This is the push button on top of a hand-sized drone. It passes a fingertip's press to a switch on the board below. If it ever held the switch down by itself, the aircraft would shut off, so that must be impossible.

Heights are from the shell's outer skin at the button, downward negative:

- Hole in the shell: 8.4 mm.
- Flat seat round the hole, inside the shell: at -1.6 mm, out to 10.9 mm diameter.
- Metal plate below, with an 11 mm hole on the same axis: from -2.7 to -4.2 mm.
- Top of the switch's key: -4.4 mm. It takes 3 N and moves 0.25 mm.

The button should be flush at rest and must not fall out when the shell is turned over. It goes in from inside the shell. We need 100,000 a year.

The risk is a button trapped between shell and switch, so this one floats. Its overall height is 4.4 mm: resting on the key, its top is flush with the skin. Its flange then lies 0.3 mm below the shell's seat, so moulding tolerances use up float before they can load the switch.

The flange is 10 mm across. It overlaps the 8.4 mm hole by 0.8 mm a side, which keeps the button from falling outward, and passes the plate's 11 mm hole with 0.5 mm to spare. The 8 mm head has 0.2 mm of play a side.

Nothing in the shell keeps the button from dropping back inside: a loose shell that is turned right way up after loading loses it. So the shell must stay upside down while the upturned body is lowered onto it and fastened. From then on the key holds the button from within.

It is moulded in PC, which is tough in thin sections. A solid plug would sink on its visible face, so the head is a cup with a 1.1 mm roof and walls of about 1 mm. A central stem, 2 mm at the roof and 1.8 mm at its tip, reaches down to the key. Solid, it would itself leave a sink mark in the middle of the visible face: a rib behind a 1.1 mm roof should be no thicker than about 0.6 of it, or 0.66 mm. So the stem is a cross of two ribs, 0.46 mm thick at the roof and 0.4 mm at the tip. Ribs of 0.6 mm would still make a lump 0.85 mm thick where they cross; with these it is 0.65 mm. The top edge is bevelled.

CAD program (FreeCAD, mm):

```python
"""Power button. z = 0 is the top of its flange, 1.9 below the shell's skin; the constants ending in _Z, and MAIN_TOP and key_top, are heights in the aircraft, where the skin is at 34.3."""

import math

import FreeCAD as App
import Part
from FreeCAD import Vector

BUTTON_D = 8
BUTTON_SEAT_Z = 32.4
BUTTON_TOP_Z = 34.3
MAIN_Z = 27.4
MAIN_T = 1
MAIN_TOP = MAIN_Z + MAIN_T


def square(x, y, z, side):
    h = side / 2
    return Part.makePolygon([Vector(x - h, y - h, z), Vector(x + h, y - h, z), Vector(x + h, y + h, z),
                             Vector(x - h, y + h, z), Vector(x - h, y - h, z)])


key_top = MAIN_TOP + 1.5
r, top, seat = BUTTON_D / 2, BUTTON_TOP_Z - BUTTON_SEAT_Z, key_top - BUTTON_SEAT_Z
points = [(0, seat), (0.9, seat), (1, top - 1.1), (r - 1.1, top - 1.1), (r - 1, -1), (r + 1, -1), (r + 1, 0), (r, 0),
          (r - 0.05, top - 0.4), (r - 0.5, top), (0, top)]
profile = Part.Face(Part.makePolygon([Vector(x, 0, z) for x, z in points + points[:1]]))
profile.rotate(Vector(0, 0, 0), Vector(0, 0, 1), 45)  # puts the seam of the stem in a pocket, clear of the ribs
button = profile.revolve(Vector(0, 0, 0), Vector(0, 0, 1), 360)

# four pockets leave the stem as a cross of ribs, 0.4 thick at the tip
depth = top - 1.1 - seat
top_side = 1.2 - 2 * depth * math.tan(math.radians(0.5))
pockets = [Part.makeLoft([square(x, y, seat, 1.2), square(x, y, seat + depth, top_side)], True, True)
           for x in (-0.8, 0.8) for y in (-0.8, 0.8)]
button = button.cut(pockets).removeSplitter()

result = button
Part.show(result)
```
